A bundle of robot cables and air tubes, 23 mm across, changes direction here between two tubes of 28 mm outside and 24 mm bore. From the corner where their axes meet, one tube rises upright and ends 54 mm away; the other slopes down to the rear, 14° below level, and ends 24 mm away. A steel strip follows the bend on its front and under side, 20 mm from both axes, and holds this piece by M4 screws 58.5 mm up the upright axis and 28.5 mm along the sloping one; nothing but cable weight loads it, indoors, and 300 are needed a year.

A bent tube with a socket at each end would need curved, drawn cores in a mould. At 300 a year, with hardly any load, I print it in nylon powder, which needs neither tool nor draft.

The bore stays 24 mm all the way, so the bundle meets no step. The sloping side is the short one: after its socket only 21 mm is left to the corner. A bend of 26 mm radius uses 26 x tan 38° = 20 mm of that, so it is about the gentlest that fits.

Each socket is 12 mm deep and 28.3 mm wide, which leaves 0.15 mm a side for glue. Round it the piece grows to 39 mm, while the bend itself is 29 mm outside.

A flat pad on each socket, 14 mm wide, reaches out to the strip at 20 mm. A 5 mm hole in it, 5 deep, takes a threaded insert for the M4 screw and stops 0.85 mm short of the socket's bore.

CAD program (FreeCAD, mm):

```python
"""Upper elbow."""

import math
import FreeCAD as App
import Part
from FreeCAD import Vector

LEAD_IN = 0.5  # chamfer at every seat and spigot
PIPE_D = 28
PIPE_BORE = 24
PIPE_SLOPE = 14
PIPE_BEND = 26
ELBOW_D, SOCKET_R, SOCKET_L, SOCKET_IN, SOCKET_PLAY, SOCKET_PAD = 29, 20, 15, 12, 0.3, 14
UPPER_LEGS = (66, 36)
INSERT_D, INSERT_L = 5, 5


def bore(place, out, diameter, depth):
    return Part.makeCylinder(diameter / 2, depth, place, out * -1)


def seat(place, out, diameter, depth):
    """A bore with a lead-in."""
    lead_in = Part.makeCone(diameter / 2 + LEAD_IN, diameter / 2, LEAD_IN, place, out * -1)
    return bore(place, out, diameter, depth).fuse(lead_in)


SLOPE_WAY = Vector(math.cos(math.radians(PIPE_SLOPE)), 0, -math.sin(math.radians(PIPE_SLOPE)))
SLOPE_UNDER = Vector(SLOPE_WAY.z, 0, -SLOPE_WAY.x)
UPPER_ENDS = [(Vector(0, 0, 1), UPPER_LEGS[0], Vector(-1, 0, 0)), (SLOPE_WAY, UPPER_LEGS[1], SLOPE_UNDER)]  # way, length, side of the bracket


def pad_place(way, length, side):
    return way * (length - SOCKET_L / 2) + side * SOCKET_R


def bent_rod(diameter):
    """A solid rod along both legs, with the bend between them."""
    turn = 90 - PIPE_SLOPE
    tangent = PIPE_BEND * math.tan(math.radians(turn / 2))
    start = Vector(0, 0, tangent)
    disc = Part.Face(Part.Wire(Part.makeCircle(diameter / 2, start, Vector(0, 0, 1))))
    bend = disc.revolve(start + Vector(PIPE_BEND, 0, 0), Vector(0, -1, 0), turn)
    legs = [Part.makeCylinder(diameter / 2, length - tangent, way * tangent, way) for way, length, _ in UPPER_ENDS]
    return legs[0].fuse(bend).fuse(legs[1])


def socket(way, length, side):
    """The socket's outside, with the pad on its side."""
    body = Part.makeCylinder(SOCKET_R - 0.5, SOCKET_L, Vector(0, 0, -SOCKET_L))
    pad = Part.makeBox(SOCKET_R, SOCKET_PAD, SOCKET_L, Vector(0, -SOCKET_PAD / 2, -SOCKET_L))
    corners = [
        e for e in pad.Edges
        if abs(e.CenterOfMass.x - SOCKET_R) < 1e-4 and abs(e.BoundBox.ZLength - SOCKET_L) < 1e-3
    ]
    pad = pad.makeFillet(1, corners)
    mouth = App.Placement(way * length, App.Rotation(side, way.cross(side), way, "ZXY"))
    return body.fuse(pad).transformed(mouth.toMatrix())


ends = UPPER_ENDS

elbow = bent_rod(ELBOW_D)
for way, length, side in ends:
    elbow = elbow.fuse(socket(way, length, side))
elbow = elbow.removeSplitter().cut(bent_rod(PIPE_BORE).removeSplitter())
for way, length, side in ends:
    elbow = elbow.cut(seat(way * length, way, PIPE_D + SOCKET_PLAY, SOCKET_IN))
    elbow = elbow.cut(bore(pad_place(way, length, side), side, INSERT_D, INSERT_L))

result = elbow.removeSplitter()
Part.show(result)
```
